Design the plate that carries the rear motor bearing in a robot joint and keeps the gear's grease out of the motor. Measure from the housing's seat, positive toward the gear.

The plate is clamped on that seat, in a 110 mm bore, by the gear's 12 M4 x 35 screws on a 102 mm circle. They pass 22 mm of gear and need at least 7 mm of thread in the housing. The gear's brim touches the plate only outside 88 mm diameter.

The bearing is 30 x 42 x 7 mm and lies from 7 to 14 mm. It takes 165 N of thrust either way at up to 3,800 rpm. A 30 x 40 x 4 mm shaft seal goes on the motor side, where coils begin 2 mm behind the seat. On the gear side the flexing cup is 63 mm inside, and the wave generator starts at 27.5 mm. The joint's peak torque is 204 N m. We need 2,400 a year.

Everything that matters here is concentric, so the plate is turned from 6061 bar, then drilled. The screws leave room for up to 6 mm; I use 5 mm, which gives 8 mm of thread in the housing.

The bearing lies deeper than the plate is thick, so a hub 46.6 mm across reaches into the flexing cup, with 8 mm of air all round. It ends at 17.5 mm, 10 mm short of the wave generator.

Thrust acts both ways. The bearing's outer ring therefore sits between a shoulder bored to 38.6 mm and a groove for a 1.5 mm snap ring. The groove leaves 1.7 mm of hub wall outside it.

The seal has its own 40 mm seat, 4 mm deep and flush with the motor side, so nothing reaches the coils.

Grease could also creep along the gear's brim. A groove for a 1.2 mm O-ring at 92.2 mm diameter lies on the touching face, inside the screw holes.

The part in FreeCAD (millimetres):

```python
"""Large bearing plate. The housing's seat lies at z = -35, and the gear lies below it, toward -z."""

import math
import FreeCAD as App
import Part
from FreeCAD import Vector


def sin(degrees):
    return math.sin(math.radians(degrees))


def cos(degrees):
    return math.cos(math.radians(degrees))


def polar(r, degrees):
    return r * cos(degrees), r * sin(degrees)


def spaced(count, start=0):
    return [start + k * 360 / count for k in range(count)]


UP = Vector(0, 0, 1)
CLEAR = {2: 2.4, 3: 3.4, 4: 4.5, 5: 5.5, 6: 6.6, 8: 9, 10: 11, 12: 13}


def section(*corners):
    """A closed outline. A third figure chamfers that corner."""
    at = [Vector(c[0], 0, c[1]) for c in corners]
    points = []
    for i, c in enumerate(corners):
        if len(c) > 2:
            before = (at[i - 1] - at[i]).normalize()
            after = (at[(i + 1) % len(at)] - at[i]).normalize()
            points += [at[i] + before * c[2], at[i] + after * c[2]]
        else:
            points.append(at[i])
    return Part.Face(Part.makePolygon(points + points[:1]))


def band(inner, outer, low, high):
    return section((inner, low), (outer, low), (outer, high), (inner, high))


def revolve(face):
    return face.revolve(Vector(0, 0, 0), UP, 360)


out = 75
m = 4
gear_r, gear_pcr = 55, 51
race_r = 43
spline_h, race_h, brim_h, plate_h = 12, 19, 3, 5
journal_r, bearing_r = 15, 21
bore_groove = 0.6

spline_z = 1 - out  # the circular spline seats here
race_z = spline_z + spline_h  # crossed roller bearing
brim_z = race_z + race_h  # flexspline's brim
plate_z = brim_z + brim_h  # bearing plate
seat = plate_z + plate_h  # the gear seats in the housing here
rear_bearing = seat - 14

GEAR_SCREWS = spaced(12, 15)
PILOT = 0.01
SNAP_T = 1.5
SNAP_PLAY = 0.05
BEARING_W = 7
GROOVE_W = 1.6
GROOVE_DEPTH = 0.95

plate_groove_r = race_r + 3.1
plate_hub_end = rear_bearing - SNAP_T - 2

hub, seal, lip, end = bearing_r + 2.3, journal_r + 5, bearing_r - 1.7, plate_hub_end
plate = revolve(section(
    (bearing_r, end, 0.4), (hub, end, 0.3), (hub, plate_z), (gear_r - PILOT, plate_z, 0.3), (gear_r - PILOT, seat, 0.5),
    (seal, seat, 0.5), (seal, seat - 4), (lip, seat - 4), (lip, rear_bearing + BEARING_W), (bearing_r, rear_bearing + BEARING_W)))

r = plate_groove_r
plate = plate.cut(revolve(band(r - GROOVE_W / 2, r + GROOVE_W / 2, plate_z, plate_z + GROOVE_DEPTH)))

low = rear_bearing - SNAP_T - SNAP_PLAY
width = SNAP_T + 2 * SNAP_PLAY
plate = plate.cut(revolve(band(bearing_r - 1, bearing_r + bore_groove, low, low + width)))

plate_holes = [
    Part.makeCylinder(CLEAR[m] / 2, plate_h, Vector(*polar(gear_pcr, a), plate_z), UP)
    for a in GEAR_SCREWS]
plate = plate.cut(plate_holes)

result = plate
Part.show(result)
```
